Please take on the fixed jaw of a pipe wrench, a wearing part that fitters change with a hammer and punch. Measure from the rear corner of its seat on the handle, x forward along the seat, y up.

The seat is 32 mm long. A shoulder 1.5 mm high stands at x = 0. A slot 8.4 mm wide and 14.5 deep runs in the seat's middle from the front end back to x = 9. A 5 mm spring pin crosses the slot at x = 19.5, y = -5.3; it must hold the jaw but carry none of the working load.

The tooth tips lie 10 mm above the seat and parallel to it, opposite a moving jaw 24 mm thick. Steel pipe of 21 to 48 mm presses with 11,400 N into the seat and 3,800 N toward the shoulder. Expect wet and grit, and 20,000 a year.

Steel pipe wears teeth quickly, so they need to be hard on a tough body. I use 42CrMo4, forged, tempered to 38 HRC and milled on its fitting faces. The teeth alone are then induction hardened to 55 HRC.

The body is a plain block, 32 × 10 × 24 mm, which bears flat on the seat and squarely on the shoulder. A lug 8 mm thick and 11.5 deep drops into the slot with 0.4 mm of side play. It is 19 mm long, so it stops 4 mm short of the slot's closed end and cannot take the load from the shoulder.

The lug's hole is 5.3 mm, set 0.1 mm further forward and 0.1 mm higher than the pin. The pin touches it only at its lower rear side, and the working load moves the jaw off the pin. 

The teeth have a 3 mm pitch, are 1.4 mm deep and lean toward the front.

The model, in CadQuery:

```python
"""Heel jaw. A toothed block that bears on the seat and its shoulder; the pin through the lug keeps it there.

The origin is the rear corner of the seat and y is up, but x runs backward here: the front is at -x.
"""

from math import cos, radians, sin, tan
import cadquery as cq

JAW_T = 24
TOOTH_PITCH, TOOTH_STEEP, TOOTH_ROOT_R = 3, 35, 0.5
TOOTH_DEPTH = TOOTH_PITCH * sin(radians(TOOTH_STEEP)) * cos(radians(TOOTH_STEEP))
GAP_SIZE = 6  # how far the gaps run out above the tips
HEEL_L, HEEL_H = 32, 10
HEEL_TEETH, HEEL_GAPS = (-34.5, HEEL_H), 12
LUG_T, LUG_L, LUG_H = 8, 19, 11.5
PIN_AT = (-19.5, -5.3)
LUG_HOLE_D, LUG_HOLE_SHIFT = 5.3, 0.1
LUG_HOLE_AT = (PIN_AT[0] - LUG_HOLE_SHIFT, PIN_AT[1] + LUG_HOLE_SHIFT)


def tooth_gaps(count):
    """The gaps of a row of teeth whose tips lie along +x from the origin and lean toward -x."""
    points = [(0, GAP_SIZE), (0, 0)]
    for k, root in enumerate(tooth_roots(count)):
        points += [root, ((k + 1) * TOOTH_PITCH, 0)]
    points.append((count * TOOTH_PITCH, GAP_SIZE))
    return (
        cq.Workplane("XY")
        .polyline(points)
        .close()
        .extrude(JAW_T, both=True)
        .edges("<Y")
        .fillet(TOOTH_ROOT_R)
    )


def tooth_roots(count):
    return [(k * TOOTH_PITCH + TOOTH_DEPTH / tan(radians(TOOTH_STEEP)), -TOOTH_DEPTH) for k in range(count)]


lug = (
    cq.Workplane("XY")
    .moveTo(-HEEL_L, -LUG_H)
    .box(LUG_L, LUG_H, LUG_T, centered=(False, False, True))
)
heel = (
    cq.Workplane("XY")
    .moveTo(-HEEL_L, 0)
    .box(HEEL_L, HEEL_H, JAW_T, centered=(False, False, True))
    .union(lug)
    .cut(tooth_gaps(HEEL_GAPS).translate((*HEEL_TEETH, 0)))
)
lug_hole = cq.Workplane("XY").moveTo(*LUG_HOLE_AT).circle(LUG_HOLE_D / 2).extrude(LUG_T, both=True)

result = heel.cut(lug_hole)
```
